A toy robot's left ear carries a turning clip that holds a toy hammer. Measure everything along the ear's axis, outward from the inner face of its fixing.

The head is in two halves that close round the ear. They leave a round hole of 45.4 mm, with a gap from -0.3 to 1.8 mm behind it to trap the ear. Two ribs, 1.6 mm wide, stand opposite each other in that gap, 22.9 mm from the axis. The gap's inner side is a wall from -1.6 to -0.3 mm, with a 13.2 mm hole on the axis.

The clip's shaft has a shoulder that runs at 13.05 mm. From there inward it is 11 mm thick for 9 mm, then 9 mm thick until 20 mm from the shoulder, where a click wheel follows. It turns by hand. A child can hang 90 N on the clip, 18 mm outside the ear's face. 100,000 a year, one per toy, used indoors.

90 N at 18 mm is a tipping moment of 1,620 N mm, so the bearing's length matters most. The bore runs from the ear's face to 6.65 mm behind its fixing, 19.5 mm in all. The inner end then carries 1,620 / 19.5 = 83 N and the outer end 173 N. The outer end has the thicker part of the shaft, in an 11.5 mm bore; the rest narrows with the draft from 9.5 mm to 9.3 mm at the inner end.

The ear is a hollow ABS cup, 45 mm across, with the bearing tube standing in its middle. It is moulded with a straight pull along the axis.

A flange 48 mm across and 1.5 mm thick sits in the head's gap, so the closing halves hold the ear without screws. Two notches, 2.2 mm wide, fit over the head's ribs and stop it turning with the clip. The rim has twelve teeth, like a cog.

CAD program (FreeCAD, mm):

```python
"""Left ear."""

import math
import FreeCAD as App
import Part
from FreeCAD import Vector

WALL = 2.0
DRAFT, LEAST = 1.0, 0.55  # degrees: outside faces; ribs and bores
PLAY = 0.4  # on the diameter of a journal
FLOAT = 0.15  # under a turning flange
STEM_D = 9
CLIP_NECK = 20
CLIP_ROOT = (11, 9)
EAR_D, EAR_IN, EAR_OUT = 45, 50.6, 63.5


def drafted(d, z0, z1, angle=DRAFT, edge=0):
    """A disc of diameter d at z0, extruded to z1 and narrowing by the draft angle; edge rounds the far end."""
    h = abs(z1 - z0)
    far = d / 2 - h * math.tan(math.radians(angle))
    body = Part.makeCone(d / 2, far, h, Vector(0, 0, z0), Vector(0, 0, math.copysign(1, z1 - z0)))
    if edge:
        body = body.makeFillet(edge, [e for e in body.Edges if abs(e.CenterOfMass.z - z1) < 1e-4])
    return body


def rib(d, tip, root):
    """A round post that has the diameter d at its tip, and thickens toward its root."""
    return drafted(d, tip, root, -LEAST)


def rectangle(w, h, x, z):
    """A rectangular wire centred on (x, 0, z)."""
    return Part.makePolygon([
        Vector(x - w / 2, -h / 2, z),
        Vector(x + w / 2, -h / 2, z),
        Vector(x + w / 2, h / 2, z),
        Vector(x - w / 2, h / 2, z),
        Vector(x - w / 2, -h / 2, z),
    ])


top = EAR_OUT - EAR_IN

rim = Part.makeCylinder((EAR_D + 3) / 2, 1.5)
for k in (-1, 1):
    rim = rim.cut(Part.makeBox(3, 2.2, 1.5, Vector(k * (EAR_D / 2 + 1.7) - 1.5, -1.1, 0)))
wall = drafted(EAR_D, 1.5, top - 4.5)
cap = drafted(EAR_D - 2.6, top - 4.5, top, 20, 0.8)

# a ring of teeth
teeth = drafted(EAR_D - 0.25, top - 4.5, top - 1, 20, 0.6)
grow = 2 * 4.5 * math.tan(math.radians(5))
gap = Part.makeLoft([
    rectangle(6, 3.2, EAR_D / 2, top - 4.5),
    rectangle(6 + grow, 3.2 + grow, EAR_D / 2, top),
], True, True)
teeth = teeth.cut([gap.rotated(Vector(0, 0, 0), Vector(0, 0, 1), 30 * k) for k in range(12)])

cup = rim.fuse(wall).fuse(cap).fuse(teeth).removeSplitter()
cup = cup.cut(drafted(EAR_D - 4.4, 0, top - WALL, 8, 1))

# the clip's bearing
end = top + FLOAT + 0.3 - CLIP_NECK
cup = cup.fuse(rib(STEM_D + 3.6, end, top - 1))
cup = cup.fuse(rib(CLIP_ROOT[0] + 3.6, top - CLIP_ROOT[1] - WALL, top - 1)).removeSplitter()
cup = cup.cut(drafted(STEM_D + PLAY + 0.3, top, end, LEAST))
cup = cup.cut(drafted(CLIP_ROOT[0] + PLAY + 0.1, top, top - CLIP_ROOT[1] - 0.3, LEAST))

result = cup.removeSplitter()
Part.show(result)
```
